To change the dose on a hand pump, the user loosens this knob, slides a pointer and tightens it again. It pulls a toothed stop into engagement.

- Stud: M4 x 1, standing 7.7 mm out of the pointer's face. It must not bottom in the knob.
- Pointer: flat face, 12.5 mm in diameter round the stud, with a 4.2 mm hole. The knob bears on it and should not hide its edge.
- Tightened to 100 N mm between two gloved fingers.
- When the pump is pulled hard against its stop, the stud pulls with up to 56 N.
- Acid vapour, ethanol wipes, 15 to 40 °C.
- 3,000 a year.

Two fingers have to make 100 N mm on a small face. At about 8 mm across the middle of the grip that takes 12.5 N from each, which is comfortable if the surface doesn't slip.

The knob is polypropylene, moulded on an unscrewing core pin that forms the M4 x 1 thread. The thread is 9.5 mm deep for a stud of 7.7 mm, so the knob always lands on the pointer first.

The foot is a flange 11.5 mm in diameter, which leaves the pointer's edge visible. It spreads 56 N over about 90 mm² round the hole, 0.6 MPa. Above it the body steps in to 9.4 mm and tapers to 6.6, so it leaves the mould easily and fingers find it without looking.

Ten flutes run up the taper and out at the top, in line with the draw. At the thread's inner end they leave 1.3 mm of wall. The knob is 12.5 mm long, with 3 mm closed over the thread; a shallow 3 mm dimple marks the end.

The model, in build123d:

```python
"""Knob."""

from build123d import *

STUD_M = 4
KNOB_D = 11.5
KNOB_L = 12.5
KNOB_FLUTES = 10


def section(points, plane=Plane.XZ):
    """A flat face through the points."""
    return plane * Face(Wire.make_polygon(points))


def spin(points, mode=Mode.ADD):
    """Revolves a closed contour of (diameter, height) about Z."""
    revolve(section([(d / 2, z) for d, z in points]), Axis.Z, mode=mode)


def solid(points):
    """Closes a contour on its axis."""
    return [(0, points[0][1]), *points, (0, points[-1][1])]


def rod(d, start, end, plane=Plane.XY, taper=0, mode=Mode.ADD):
    """A round bar or hole along the plane's normal; with taper it narrows toward its end."""
    disc = Face(Wire.make_circle(d / 2, plane.offset(start)))
    extrude(disc, abs(end - start), dir=plane.z_dir * (1 if end > start else -1), taper=taper, mode=mode)


def bores(steps, plane=Plane.XY):
    """Flat-bottomed holes of (diameter, depth) from the plane."""
    for d, depth in steps:
        rod(d, 0, depth, plane, mode=Mode.SUBTRACT)


def flutes(count, d, foot, top):
    """Round grooves about Z whose floors run from foot to top, each (diameter, height)."""
    a, b = (Vector((across + d) / 2, 0, z) for across, z in (foot, top))
    groove = Solid.make_cylinder(d / 2, (b - a).length, Plane(a, z_dir=b - a))
    with PolarLocations(0, count, 180 / count):
        add(groove, mode=Mode.SUBTRACT)


KNOB_THREAD = 9.5

with BuildPart() as p:
    spin(solid([(KNOB_D, 0), (KNOB_D - 0.2, 1), (9.4, 2), (6.6, KNOB_L - 0.5), (5.8, KNOB_L)]))
    flutes(KNOB_FLUTES, 1.4, (8.4, 3), (5.6, KNOB_L + 1))
    rod(3, KNOB_L - 0.3, KNOB_L, mode=Mode.SUBTRACT)
    bores([(STUD_M, KNOB_THREAD)])

result = p.part
```
